In a robot's track tensioner this part stands between a recoil spring and the M12 x 60 screw that pushes the idler forward. The spring, made for a 40 mm hole and a 20 mm rod, is 89 mm long when free and 71 mm as fitted, at 91 N/mm, and it bears on the front face of a 20 mm thick lug with a 17 mm guide hole; behind the lug an M12 locknut on a 6 mm washer holds the preload and must also draw the spring down from its free length. The part slides back 15 mm to a firm stop under 3,000 N and rocks slightly, while the screw, 23.5 mm deep as set, must go 30 mm deeper or 10 mm further out. It works in mud; 40 a year.

All the features share one axis, so it is turned from C45 bar and zinc-plated.

At the front a 40 mm flange, 4 mm thick, seats the spring. A 20 mm rod guides it and ends 56 mm behind the flange. With the spring at 71 mm, that leaves exactly the 15 mm of recoil before the rod's shoulder meets the lug, so no separate stop is needed.

Behind the shoulder a 16 mm pilot slides in the 17 mm hole. Half a millimetre all round lets it rock without jamming. The M12 tail is 32 mm long. With the spring free, it still shows 8 mm beyond the washer, so the nut can start and pull the preload in.

The screw's deepest setting is 53.5 mm, so the front is tapped 57 mm deep. At its furthest out 13.5 mm of thread still engages, more than one diameter.

CAD program (build123d, mm):

```python
"""Spring plunger. Tapped M12 for the jack screw."""

from build123d import *

PITCH = {3: 0.5, 4: 0.7, 5: 0.8, 6: 1, 8: 1.25, 10: 1.5, 12: 1.75, 16: 2, 20: 2.5}
LEAD_IN = 0.5
RECOIL = 15
LUG = (20, 40)
JACK_THREAD = 57
SPRING = (20, 40)
SPRING_L = 71
SEAT_T = 4
PLUNGER_PILOT = 16
PLUNGER_TAIL = 32


def section(points):
    """The half section of a round piece from (radius, z) corners."""
    with BuildSketch(Plane.XZ) as half:
        Polygon(*points, align=None)
    return half.sketch


def tapped_end(d, depth, z, way):
    """Corners of a blind tapped hole, from its mouth at z to the drill's point."""
    core, drilled = (d - PITCH[d]) / 2, depth + 4 * PITCH[d]
    return [(d / 2, z), (d / 2, z + way * depth), (core, z + way * depth), (core, z + way * drilled), (0, z + way * (drilled + 0.6 * core))]


def spring_plunger_section():
    """From its front face: the spring's seat, its rod, whose shoulder ends the recoil, the pilot that slides in the lug, and an M12 tail."""
    rod, seat, pilot, c = SPRING[0] / 2, SPRING[1] / 2, PLUNGER_PILOT / 2, LEAD_IN
    shoulder, heel = SEAT_T + SPRING_L - RECOIL, SEAT_T + SPRING_L + LUG[0]
    end = heel + PLUNGER_TAIL
    return [(seat, 0), (seat, SEAT_T), (rod, SEAT_T), (rod, shoulder), (pilot, shoulder), (pilot, heel - c), (pilot - c, heel), (6, heel), (6, end - 1.2), (4.8, end), (0, end),
            *tapped_end(12, JACK_THREAD, 0, 1)[::-1]]


with BuildPart() as plunger:
    revolve(section(spring_plunger_section()), Axis.Z)

result = plunger.part
```
